This is the floor of a 186 kg self-driving vehicle. Datum: vehicle centre, x forward, on the plate's underside.

- Castors: M12 stems at (±290, ±205), up to 600 N each, 25 mm off the stem, in round guards of 168 mm.
- Driven wheels: 150 x 45 mm at (0, ±235), axle 55 mm below the datum, rising 15 mm.
- Swing-arm forks below: M6 threads at x = -178 and -142, y = ±173 and ±201. The arms' hubs stop against the underside.
- Springs push up with 590 N at (-80, ±187); their seats have M5 screws.
- Frame posts, 30 mm square, stand at (±250, ±255), with cross rails between them at x = ±250. Two long rails join these at y = ±150. All rails are 30 mm square and lie on the plate.
- Units on top, M4 from below: 50 x 80 mm about (-307, 0), 36 x 46 about (172, 204), 56 x 56 about (325, 0).
- Motor cables: 28 mm grommet at (104, 215). Earth screw: M4 at (-325, 160).
- Outer panels bear on its edges at x = ±378.5 and y = ±293.5.
- 100 a year, indoors.

One flat plate can locate castors, forks, springs and electrics together, so I cut it by laser from 5 mm S235, which also welds to the frame. Even with the posts alone, a castor's wheel stands up to 68 mm from its support: 600 N x 68 mm over a strip 86 mm wide gives 114 MPa, half the yield.

The wheels come up through slots of 144 x 55 mm. At full rise a tyre is about 127 mm long at the underside and has moved 3 mm back, which leaves 6 mm at the tighter end and 5 mm at each side. The plate stays whole over the swing arms' hubs, as it is their stop.

The corners have a radius of 88.5 mm about the castors' axes, so they cover the guards by 4.5 mm. The fork screws are countersunk from above. The spring seats' M5 and the earth's M4 threads are tapped in the plate itself.

CAD program (build123d, mm):

```python
"""Chassis plate. z = 0 is the ground; the brief's datum, the plate's underside, lies at z = 130."""

from dataclasses import dataclass
from build123d import *

VEHICLE_L, VEHICLE_W, VEHICLE_R, VEHICLE_H = 760, 590, 90, 396
SHEET = 1.5
PLATE, CHASSIS_Z = 5, 130  # steel plates, and the underside of the chassis
FLOOR_Z = CHASSIS_Z + PLATE
CORNER_X, CORNER_Y = VEHICLE_L / 2 - VEHICLE_R, VEHICLE_W / 2 - VEHICLE_R
WHEEL_W = 45
TRACK = 470
CARRIER_Y = 187
PIVOT_X = -160
FORK_SCREWS = (18, 14)
SPRING_X = PIVOT_X / 2
MOTOR_CABLE_HOLE = (104, 215)
GROMMET_D = 28
BASE_Z = VEHICLE_H + PLATE
CLEAR = {2.5: 2.9, 3: 3.4, 4: 4.5, 5: 5.5, 6: 6.6, 8: 9, 12: 13}
CUT = Mode.SUBTRACT


def corners(x, y, z=0):
    return [Pos(a * x, b * y, z) for a in (-1, 1) for b in (-1, 1)]


def within(frames, places):
    return [frame * place for frame in frames for place in places]


def flat(places):
    return [Pos(p.position.X, p.position.Y) for p in places]


def half_section(points):
    """A turned outline through (r, z); a third number rounds that corner, or chamfers it if negative."""
    with BuildSketch(Plane.XZ) as section:
        Polygon(*[p[:2] for p in points], align=None)
        for r, z, size in (p for p in points if len(p) > 2):
            corner = section.vertices().sort_by_distance((r, z, 0))[0]
            fillet(corner, size) if size > 0 else chamfer(corner, -size)
    return section.sketch


def turned(points):
    with BuildPart() as part:
        revolve(half_section(points), Axis.Z)
    return part.part


def holes(places, d):
    with Locations(*flat(places)):
        Circle(d / 2, mode=CUT)


def countersunk(d, depth):
    """For an ISO 10642 head, whose top lies at the location."""
    add(turned([(0, 1), (1.12 * d + 1, 1), (CLEAR[d] / 2, CLEAR[d] / 2 - 1.12 * d), (CLEAR[d] / 2, -depth), (0, -depth)]), mode=CUT)


CASTORS = corners(CORNER_X, CORNER_Y, CHASSIS_Z)
SWINGS = [Pos(0, y, 0) for y in (CARRIER_Y, -CARRIER_Y)]
SPRING_AT = Pos(SPRING_X, 0, 0)
FORK_BOLTS = [Pos(PIVOT_X, 0, 0) * p for p in corners(*FORK_SCREWS)]
CHASSIS_L, CHASSIS_W = VEHICLE_L - 2 * SHEET, VEHICLE_W - 2 * SHEET
EARTHS = [Pos(-325, 160, FLOOR_Z) * Rot(0, 0, -90), Pos(-335, 130, BASE_Z)]  # on the chassis and on the cabinet's base


@dataclass(frozen=True)
class Unit:
    """A bought electrical unit, screwed on through four tapped holes. Only their places are used here"""
    size: tuple
    pitch: tuple
    place: Location
    holes = property(lambda u: corners(u.pitch[0] / 2, u.pitch[1] / 2))


INVERTER = Unit((78, 220, 130), (50, 80), Pos(-307, 0, FLOOR_Z))
WHEEL_DRIVER = Unit((90, 70, 55), (36, 46), Pos(172, 204, FLOOR_Z))
SCANNER = Unit((80, 80, 42), (56, 56), Pos(325, 0, FLOOR_Z))
FLOOR_UNITS = [INVERTER, WHEEL_DRIVER, SCANNER]


def unit_holes(units):
    return [u.place * hole for u in units for hole in u.holes]


with BuildPart() as part:
    with BuildSketch(Plane.XY.offset(CHASSIS_Z)):
        RectangleRounded(CHASSIS_L, CHASSIS_W, VEHICLE_R - SHEET)
        with Locations((0, TRACK / 2), (0, -TRACK / 2)):
            RectangleRounded(144, WHEEL_W + 10, 5, mode=CUT)
        holes(within(SWINGS, [SPRING_AT]), 5)
        holes(EARTHS[:1], 4)
        holes(CASTORS, CLEAR[12])
        holes(unit_holes(FLOOR_UNITS), CLEAR[4])
        holes([Pos(*MOTOR_CABLE_HOLE)], GROMMET_D)
    extrude(amount=PLATE)
    with Locations((0, 0, FLOOR_Z)), Locations(*within(SWINGS, FORK_BOLTS)):
        countersunk(6, PLATE)

result = part.part
```
